This plate closes the top of a small quadcopter's body and carries a 190 g battery and a 100 g camera, 2.9 N in all. Measure from its centre, x across and y toward the tail. It lies on two 5 mm thick side panels at x ±29. M3 screws come through at (±29, ±96), (±29, 0) and (±16.5, 96). Two aerial sleeves, 6 mm across, already stand at (±7, 99.5) when the plate is fitted or taken off, and their aerials must stay in place. A lead guide stands behind the plate from y 103.5, and propeller tips pass at x ±42.5. The battery is held by two straps of 15 x 1.2 mm tape, at y -21.5 and 53. The receiver's button below (0, 35) must stay within reach. It flies in wet weather and crashes often. We need 2,000 a year from a shop that makes circuit boards.

A flat plate is enough. With 2.9 N in the middle of the 58 mm between panels, the moment is 2.9 x 58 / 4 = 42 N mm. Even a strip only 20 mm wide and 1.6 mm thick sees 5 MPa. So I use 1.6 mm FR4, drilled and routed on the board line, with no tool to pay for.

The outline is 206 x 68 mm with R6 corners. It ends 0.5 mm before the lead guide and 8.5 mm inside the propeller tips. Two slots 6.2 mm wide open to the tail, with rounded mouths. The plate slides back onto the sleeves and off again without disturbing the aerials.

The strap slots are 17 x 3 mm at x ±21, 2 mm longer than the tape is wide, and a spare pair lies at y -63.5. A 15 x 14 mm hatch at y 35 gives access to the button. Screw holes are 3.4 mm. A pattern of 3 mm holes and two cross slots complete the plate.

CAD program (CadQuery, mm):

```python
"""Deck."""

import cadquery as cq

SIDES = (-1, 1)
M3_CLEAR = 3.4
PLATE_L, PLATE_W, PLATE_T, PLATE_R = 206, 68, 1.6, 6
PANEL_X, END_Y, TAIL_X = 29, 96, 16.5
SMALL_HOLE = 3
NOSE_HOLES = [(TAIL_X, -END_Y), (4.5, -END_Y), (5.5, -87)]
DECK_HOLES = [(TAIL_X, -77), (PANEL_X, -71.5), (PANEL_X, -44), (TAIL_X, 0), (TAIL_X, 21), (PANEL_X, 21), (10.5, 80), (PANEL_X, 80), (5.5, 87), (0, END_Y)]
STRAP_X, STRAP_YS, SPARE_SLOT_Y, STRAP_SLOT = 21, (-21.5, 53), -63.5, (17, 3)
CROSS_SLOTS = [(-76, 20, 3), (-32.5, 14, 6)]  # y, length, width
HATCH_Y, HATCH, HATCH_R = 35, (15, 14), 1.5
AERIAL_X, AERIAL_Y = 7, 99.5
SLEEVE_D = 6
SLEEVE_SLOT, SLEEVE_SLOT_R = SLEEVE_D + 0.2, 1  # open to the tail, so that the deck slides on and off past the aerials


def both(points):
    """The points and their twins across the centre line."""
    return sorted({(s * x, y) for x, y in points for s in SIDES})


BODY_SCREWS = both([(PANEL_X, -END_Y), (PANEL_X, END_Y), (TAIL_X, END_Y)])
WAIST_SCREWS = both([(PANEL_X, 0)])

deck = cq.Workplane("XY").rect(PLATE_W, PLATE_L).extrude(PLATE_T).edges("|Z").fillet(PLATE_R)

strap_slots = (
    cq.Workplane("XY")
    .pushPoints(both([(STRAP_X, y) for y in (*STRAP_YS, SPARE_SLOT_Y)]))
    .slot2D(*STRAP_SLOT, 90)
    .extrude(PLATE_T)
)
deck = deck.cut(strap_slots)

for y, length, width in CROSS_SLOTS:
    deck = deck.cut(cq.Workplane("XY", origin=(0, y, 0)).slot2D(length, width).extrude(PLATE_T))

hatch = cq.Workplane("XY", origin=(0, HATCH_Y, 0)).rect(*HATCH).extrude(PLATE_T).edges("|Z").fillet(HATCH_R)
deck = deck.cut(hatch)

sleeve_slots = (
    cq.Workplane("XY")
    .pushPoints(both([(AERIAL_X, PLATE_L / 2)]))
    .slot2D(PLATE_L - 2 * AERIAL_Y + SLEEVE_SLOT, SLEEVE_SLOT, 90)
    .extrude(PLATE_T)
)
deck = (
    deck.cut(sleeve_slots)
    .edges("|Z")
    .edges(cq.selectors.BoxSelector((-TAIL_X, PLATE_L / 2 - 1, -1), (TAIL_X, PLATE_L / 2 + 1, PLATE_T + 1)))
    .fillet(SLEEVE_SLOT_R)
)

deck = (
    deck.faces(">Z")
    .workplane(origin=(0, 0, 0))
    .pushPoints(BODY_SCREWS + WAIST_SCREWS)
    .hole(M3_CLEAR)
    .faces(">Z")
    .workplane(origin=(0, 0, 0))
    .pushPoints(both(NOSE_HOLES + DECK_HOLES))
    .hole(SMALL_HOLE)
)

result = deck
```
